- Job: close a drone's battery pack for good, and give the craft's latch something to hold.
- Datum: middle of the pack's lower front edge; y rearward, z up; mm. The pack goes in front end first.
- Base: tray 26.4 x 44 with 1.05 walls, rim at z 4.0, notched for a receptacle 6.4 wide at x −6.1.
- Cell inside: 24 wide, from y 6.6 to 41.6; its top at z 7.55 plus 0.1 of tape; leave it 0.5 to swell.
- Protection board, upright in front of the cell: 23.8 wide, from y 4.6 to 5.4, its top at z 7.8.
- Bay roof: z 9.5.
- Latch: a springy tongue at the roof, x ±4.8, with a window 7.0 wide whose rear edge is at y 38.1. The pack must lift it by itself on the way in. Two pads under it, at x 3.8 to 4.8 on both sides and y 37.5 to 38.1, reach down to z 9.05 when free, and press on the pack's top against rattle.
- End stop: a wall at y 23.7, reached through gaps at x 4.8 to 6.9 on both sides.
- Fingers pull it out by the rear end.
- Holds a 16 g pack in hard landings. V-0 plastic; 200,000 a year.

With the top at z 9.2 and a wall of 1.05 mm, the ceiling is at 8.15 mm. That leaves the taped cell its 0.5 mm to swell, and the pack 0.3 mm under the roof. I mould it in PC-ABS V0 and weld it by ultrasound, since screws would take width from the cell.

A triangle 6.4 mm wide rises 1.4 mm on top, so about 1 mm of it stands in the latch's window. Its front slopes and lifts the tongue on the way in; its rear face is upright and holds. Two fins, 0.9 mm thick at x ±5.9, stand 0.3 mm short of the end stop and meet it if the pack is pushed on. A lip at the rear gives the fingers a grip.

Five tongues reach 1.2 mm below the seam and locate the lid in the base with 0.05 mm of play. The rim is moulded with a ridge 0.6 x 0.32 mm, which the weld melts to a bead 0.15 mm thick; it is drawn as welded.

The part in FreeCAD (millimetres):

```python
"""Pack lid."""

import math
import FreeCAD as App
import Part
from FreeCAD import Vector

PACK_W, PACK_L, PACK_H, PACK_SEAM, PACK_WALL, PACK_R = 26.4, 44, 9.2, 4.0, 1.05, 2.2
CATCH_Y, CATCH_L, CATCH_W, CATCH_H = 38, 2.6, 6.4, 1.4
PACK_FIN_X, PACK_FIN_Y = 5.9, 24
CONTACT_X = -6.1
RIDGE_W, RIDGE_H, BEAD_T = 0.6, 0.32, 0.15  # the lid's energy director, and the bead that it melts down to
RECEPTACLE = (6.4, 4.6, 2.75)


def both_sides(half):
    """A half outline and its mirror image about x = 0, as one outline."""
    return [*half, *[(-x, v) for x, v in reversed(half) if x]]


def handed(shapes):
    return [*shapes, *(s.mirror(Vector(0, 0, 0), Vector(1, 0, 0)) for s in shapes)]


def prism(points, axis, start, end):
    """An outline drawn along an axis: (y, z) along x, (x, z) along y, (x, y) along z."""
    i = "xyz".index(axis)
    corners = [Vector(*p[:i], start, *p[i:]) for p in points]
    face = Part.Face(Part.makePolygon([*corners, corners[0]]))
    return face.extrude(Vector(*[(end - start) * (a == axis) for a in "xyz"]))


def rectangle(x0, x1, y0, y1):
    return [(x0, y0), (x1, y0), (x1, y1), (x0, y1)]


def rounded_rectangle(width, length, radius, z):
    """A wire round the middle of the pack."""
    x, y = width / 2 - radius, length / 2 - radius
    arcs = [
        Part.makeCircle(radius, Vector(sx * x, PACK_L / 2 + sy * y, z), Vector(0, 0, 1), angle, angle + 90)
        for sx, sy, angle in ((1, 1, 0), (-1, 1, 90), (-1, -1, 180), (1, -1, 270))
    ]
    edges = []
    for arc, following in zip(arcs, arcs[1:] + arcs[:1]):
        edges += [arc, Part.makeLine(arc.Vertexes[-1].Point, following.Vertexes[0].Point)]
    return Part.Wire(edges)


def pack_half(height, wall=0.0):
    """A tray drawn upward from the seam; with a wall, the room inside it."""
    width, length, radius = PACK_W - 2 * wall, PACK_L - 2 * wall, PACK_R - wall
    rise = height - wall
    top = PACK_SEAM + rise
    inset = rise * math.tan(math.radians(1.2))
    tray = Part.makeLoft([
        rounded_rectangle(width, length, radius, PACK_SEAM),
        rounded_rectangle(width - 2 * inset, length - 2 * inset, radius - inset, top),
    ], True, True)
    return tray.makeFillet(0.25 if wall else 0.9, [e for e in tray.Edges if e.CenterOfMass.z > top - 0.01])


def pack_tongues():
    """They reach from the lid into the base, and locate the halves for the ultrasonic weld. Both lower edges are chamfered, for the base and for the cell."""
    inner, low, high = PACK_WALL + 0.05, PACK_SEAM - 1.2, PACK_H - PACK_WALL / 2
    section = [(1.0, low + 0.3), (0.85, low), (0.15, low), (0, low + 0.3), (0, PACK_SEAM + BEAD_T), (-0.4, PACK_SEAM + BEAD_T), (-0.4, high), (1.05, high)]
    side = prism([(PACK_W / 2 - inner - u, z) for u, z in section], "y", 2.3, 4.3)
    ends = [prism([(y + way * u, z) for u, z in section], "x", x - 1.5, x + 1.5) for x, y, way in ((2, inner, 1), (-7, PACK_L - inner, -1), (7, PACK_L - inner, -1))]
    return [*handed([side]), *ends]


def weld_ridge():
    """Round the lid's rim, but for the receptacle's notch: the bead of the same section that the energy director melts down to."""
    bead = (RIDGE_W + 0.05) * RIDGE_H / 2 / BEAD_T
    outer, inner = [
        Part.Face(rounded_rectangle(PACK_W + grow, PACK_L + grow, PACK_R + grow / 2, PACK_SEAM)).extrude(Vector(0, 0, BEAD_T))
        for grow in (bead - PACK_WALL, -bead - PACK_WALL)
    ]
    return outer.cut(inner).cut(receptacle_notch())


def receptacle_notch():
    return prism(rectangle(CONTACT_X - RECEPTACLE[0] / 2 - 0.05, CONTACT_X + RECEPTACLE[0] / 2 + 0.05, -1, 2), "z", PACK_WALL, PACK_SEAM + 1)


def pack_lid():
    top, sunk = PACK_H + CATCH_H, PACK_H - 0.3
    lid = pack_half(PACK_H - PACK_SEAM)
    # triangle that the latch catches, two fins that meet the end stop, and the lip to pull by
    ramp = prism([(CATCH_Y - CATCH_L, sunk), (CATCH_Y - CATCH_L, PACK_H + 0.1), (CATCH_Y - 0.6, top), (CATCH_Y, top), (CATCH_Y, sunk)], "x", -5, 5)
    ramp = ramp.common(prism(both_sides([(0.3, CATCH_Y - CATCH_L), (CATCH_W / 2, CATCH_Y - 0.3), (CATCH_W / 2, CATCH_Y)]), "z", 0, top))
    fins = handed([prism([(PACK_FIN_Y, sunk), (PACK_FIN_Y, top), (PACK_FIN_Y + 1.5, top), (PACK_FIN_Y + 2.7, sunk)], "x", PACK_FIN_X - 0.45, PACK_FIN_X + 0.45)])
    lip = prism(both_sides([(5.8, sunk - 0.5), (5.4, PACK_H), (4, top)]), "y", PACK_L - 1.3, PACK_L - 0.2)
    lid = lid.multiFuse([ramp, *fins, lip]).removeSplitter()
    lid = lid.cut(pack_half(PACK_H - PACK_SEAM, PACK_WALL))
    # the weld leaves a fine groove round the seam
    lid = lid.cut(Part.makeBox(PACK_W + 2, PACK_L + 2, 1 + BEAD_T, Vector(-PACK_W / 2 - 1, -1, PACK_SEAM - 1)))
    return lid.multiFuse([weld_ridge(), *pack_tongues()]).removeSplitter()


result = pack_lid()
Part.show(result)
```
